Please design the piece that closes the top of a vehicle's mast and carries its navigation scanner.

Take the centre of the mast's top as datum. Two hollow legs of 70 x 70 x 3 mm steel tube end there, cut level; leaning inward, each shows a face 72 mm long in X and 70 mm in Y, centred at X ±99. The scanner weighs 3.2 kg and sits on a plate 206 x 130 mm, whose underside is 27 mm above the legs' ends. Four M8 screws at X ±91, Y ±21 hold that plate and set it level; they must find their thread in your piece.

The scanner's cable comes up inside the +X leg and leaves through an M16 x 1.5 gland, 22 mm across its corners. The mast sways when the vehicle brakes. We build 40 a year.

The piece must join two steel tubes and hold threads, so it is a flat S235 plate, welded on. Its 10 mm thickness gives the M8 levelling screws eight turns of thread without welded nuts.

At 280 x 90 mm it stands 5 mm past the legs in X and 10 mm in Y, which leaves a ledge for the weld. The four M8 threads lie over the legs' hollow insides, so a screw that is turned down meets no wall.

The gland's place is tight. It has to open into the leg, whose inside ends near X 132, yet clear the scanner's plate, which ends at X 103. At X 116 a gland 22 mm across its corners passes the plate by 2 mm. Laser cutting gives outline and holes in one step; tapping and tumbling follow, and the 8 mm corner radii leave no sharp points.

The part in build123d (millimetres):

```python
"""Mast cap."""

from functools import cache
from build123d import *

def both(v):
    return (-v, v)


def grid(us, vs):
    return [(u, v) for u in us for v in vs]


plate_t = 10
cap_l, cap_w = 280, 90
level_screws = grid(both(91), both(21))
mast_lead_x = 116


def holes(points, d):
    """Round holes in the open sketch."""
    with Locations(*points):
        Circle(d / 2, mode=Mode.SUBTRACT)


@cache
def make_mast_cap():
    with BuildPart() as part:
        with BuildSketch():
            RectangleRounded(cap_l, cap_w, 8)
            holes(level_screws, 8)
            holes([(mast_lead_x, 0)], 16)
        extrude(amount=plate_t)
    return part.part


result = make_mast_cap()
```
